A small radial blower hangs beside a fog basin and must blow into the basin's lid. This part carries the blower and leads its air across. Sizes in mm, from the lid's top face on the robot's axis; x right, y forward, z up.
- Lid: 3.5 thick, air inlet 24 x 28 at (-39,47), clearance holes for M4 at (-64,8) and (-54,73). The threads lie under the lid, in the basin's rim, and the same screws hold the lid down.
- The basin's left wall drops from the lid at x = -75.
- Blower: 73 across, 30 thick, 90 g; back face at x = -83, axis at y = 28, z = -42. Its outlet, 24 x 32, opens upward at z = 0, centred at (-98,48). M4 fixing holes at y = -1, z = -13 and y = 57, z = -71.
- A steel plate lies 27 above the lid.
- Moist air with traces of peroxide. 150 a year.

Air has to rise out of the blower, cross over the basin's edge and turn down into the lid, within 27 mm of height. That is a hollow box with two openings in its floor, joined to a hanging plate. Sintered PA12 makes it in one piece, without a mould or a glued seam, which suits 150 a year.

The box is 22 mm high with 2.5 mm walls, and leaves 5 mm under the steel plate. Inside it is 32 mm wide and 17 mm high, so its narrowest passage is 544 mm2. Each floor opening is 24 x 32 mm: one matches the blower's outlet, the other covers the lid's inlet.

The plate hangs at x = -83 to -77, which leaves 2 mm to the basin's wall. It is 6 mm thick, enough for 4 mm threaded inserts in 5 mm holes. Two flat tabs, 2.5 mm thick, reach the lid's screws.

The model, in CadQuery:

```python
"""Blower hood. The blower hangs from it, at the basin's left wall, and blows through it into the lid."""

import math
import cadquery as cq

BASIN = (150, 216, 140)
BASIN_Y = -24
BASIN_SCREW = 11
HOOD_T = 2.5
HOOD_INLET = (-39, 47, 24, 28)
BLOWER_X, BLOWER_Y, BLOWER_DROP, BLOWER_HOLE, BLOWER_OUT = -83, 28, 42, 29, 20
SIDES = (1, -1)
CORNERS = [(1, 1), (-1, 1), (1, -1), (-1, -1)]


def block(x0, x1, y0, y1, z0, z1):
    return (
        cq.Workplane("XY")
        .box(abs(x1 - x0), abs(y1 - y0), abs(z1 - z0))
        .translate(((x0 + x1) / 2, (y0 + y1) / 2, (z0 + z1) / 2))
    )


def grid(at, pitch):
    return [(at[0] + s * pitch[0] / 2, at[1] + t * pitch[1] / 2) for s, t in CORNERS]


LID_POINTS = grid((0, BASIN_Y), (BASIN[0] - 2 * BASIN_SCREW, 64)) + grid((0, BASIN_Y), (108, BASIN[1] - 2 * BASIN_SCREW))
BLOWER_POINTS = [(BLOWER_Y - s * BLOWER_HOLE, s * BLOWER_HOLE - BLOWER_DROP) for s in SIDES]
HOOD_POINTS = LID_POINTS[1:6:4]

rear, front, left, right = BLOWER_Y + BLOWER_OUT - 16, BLOWER_Y + BLOWER_OUT + 16, BLOWER_X - 27, HOOD_INLET[0] + HOOD_INLET[2] / 2

hood = block(left - HOOD_T, right + HOOD_T, rear - HOOD_T, front + HOOD_T, 0, 22)
hood = hood.union(block(BLOWER_X, BLOWER_X + 6, BLOWER_Y - 38, BLOWER_Y + 38, -BLOWER_DROP - BLOWER_HOLE - 7, HOOD_T))
for x, y in HOOD_POINTS:
    hood = hood.union(block(BLOWER_X, x + 7, y + math.copysign(8, y - rear), rear, 0, HOOD_T))

hood = hood.cut(block(left, right, rear, front, HOOD_T, 22 - HOOD_T))
for x in (left, right - 24):
    hood = hood.cut(block(x, x + 24, rear, front, 0, HOOD_T))

hood = hood.cut(cq.Workplane("XY").pushPoints(HOOD_POINTS).circle(4.5 / 2).extrude(HOOD_T))
hood = hood.cut(
    cq.Workplane("YZ", origin=(BLOWER_X, 0, 0)).pushPoints(BLOWER_POINTS).circle(5 / 2).extrude(6)
)

result = hood
```
